One axle joins the two small driving wheels of a toy rover to the gear that turns them. Positions are along the axle from the middle between the wheels.

Each wheel's hub runs from 9.2 to 14.3 mm, one on each side. The gear sits on one side only, from 4.1 to 7.3 mm. All three are plastic with 1.97 mm bores and must turn with the axle. It runs at 286 rpm in plastic forks with greased slots 2.2 mm wide, from 7.4 to 9.0 mm on both sides. Nothing may stick out past the hubs.

Driving takes 12 mN·m. A child leaning on one side of the toy can put up to 70 N on one wheel, 12.1 mm out. Dry indoor floors; 100,000 a year.

Steel wire of 2.0 mm fits the neighbours as it comes: 0.2 mm of play in the forks and a light press in the bores. The lean decides whether it is strong enough. 70 N acting 3.9 mm outside the middle of a fork gives 273 N·mm, or about 350 MPa, so the C10C wire must be hard-drawn.

The length is 28.6 mm, flush with both hubs. Both ends have a 0.3 mm chamfer, so the wheels and the gear start straight when they are pressed on.

At this volume the pins are cut from wire and pointed in a die, with no turning. Knurls standing 0.17 mm over the diameter are then rolled at the three seats to carry the torque; the two stretches in the forks stay smooth. Zinc plating keeps off rust.

CAD program (CadQuery, mm):

```python
"""Drive axle, along z from one end at z = 0; the middle between the wheels is at z = 14.3."""

import cadquery as cq

LEAD_IN = 0.3  # chamfer of the axle's ends
PIN_D = 2.0
TYRE_X = 10.2
TYRE_W = 3.8

DRIVE_AXLE_L = 2 * (TYRE_X + TYRE_W + 0.3)

result = (
    cq.Workplane("XY")
    .circle(PIN_D / 2)
    .extrude(DRIVE_AXLE_L)
    .faces("<Z or >Z")
    .edges()
    .chamfer(LEAD_IN)
)
```
